A cargo drone's frame needs a beam across each end, 600 a year, to join two corner blocks whose shoulders stand 256 mm apart. From the beam's centre, x runs along it and z up. Each block enters by 42 mm with a tenon 23.4 mm wide and 73 mm high, which is bonded in and takes M5 screws from above and below at x ±96 and ±118. The blocks are 80 mm high, and a plate lies flat across block and beam underneath. On the outer face a cover or deck is held by M5 screws into the tenons at x ±107, z ±28. On the inner face an electrical housing takes 4.2 mm tapping screws at x ±79, z 29 and -34. At full thrust the arms bend the beam upward at both ends with 460 N m. It works outdoors in rain.

The load is almost pure bending in the upright plane, and both ends must swallow a tenon, so a box section suits. I take 6061-T6, 80 x 30 x 3 mm. The height keeps the underside flush with the blocks. The inside, 24 x 74 mm, leaves 0.3 mm a side across the tenon and 0.5 mm above and below it for epoxy.

Outside the tenons the weakest section is at the housing's screws. Its second moment is about 450,000 mm⁴, so the stress is 460,000 x 40 / 450,000 = 41 MPa, well below the alloy's yield.

The beam is sawn to 256 mm and drilled in a jig. All holes go through one wall only: 5.5 mm for the M5 screws, which find their threads in the tenons, and 3.3 mm for the tapping screws. The sawn ends are broken by 0.3 mm so that they don't scrape the glue off. Anodising guards against weather.

The model, in CadQuery:

```python
"""Crossbeam."""

import cadquery as cq

BEAM_W, BEAM_H, BEAM_WALL, BEAM_R = 30, 80, 3, 1
CROSS_HALF = 128
CROSS_SCREWS = (96, 118)
END_SCREW_X, END_SCREW_Z = 107, 28              # the nose deck and the tail cover
BRUSHED = 0.3                                   # the burr is taken off the beams' sawn ends
HOLDER_SCREWS = [(s * 79, y) for s in (1, -1) for y in (29, -34)]
TAPPING_HOLE = 3.3
CLEAR = {3: 3.4, 4: 4.5, 5: 5.5, 6: 6.6, 8: 9, 10: 10.5}

beam = (
    cq.Workplane("XY")
    .box(2 * CROSS_HALF, BEAM_W, BEAM_H)
    .edges("|X")
    .fillet(BEAM_R)
    .cut(cq.Workplane("XY").box(2 * CROSS_HALF, BEAM_W - 2 * BEAM_WALL, BEAM_H - 2 * BEAM_WALL))
    .faces("<X or >X")
    .edges()
    .chamfer(BRUSHED)
)

result = (
    beam
    .copyWorkplane(cq.Workplane("XY", origin=(0, 0, BEAM_H / 2)))
    .pushPoints([(s * x, 0) for x in CROSS_SCREWS for s in (1, -1)])
    .hole(CLEAR[5])
    .copyWorkplane(cq.Workplane("XZ", origin=(0, -BEAM_W / 2, 0)))
    .rarray(2 * END_SCREW_X, 2 * END_SCREW_Z, 2, 2)
    .hole(CLEAR[5], BEAM_WALL + 1)
    .copyWorkplane(cq.Workplane("ZX", origin=(0, BEAM_W / 2, 0)))
    .pushPoints([(z, x) for x, z in HOLDER_SCREWS])
    .hole(TAPPING_HOLE, BEAM_WALL + 1)
)
```
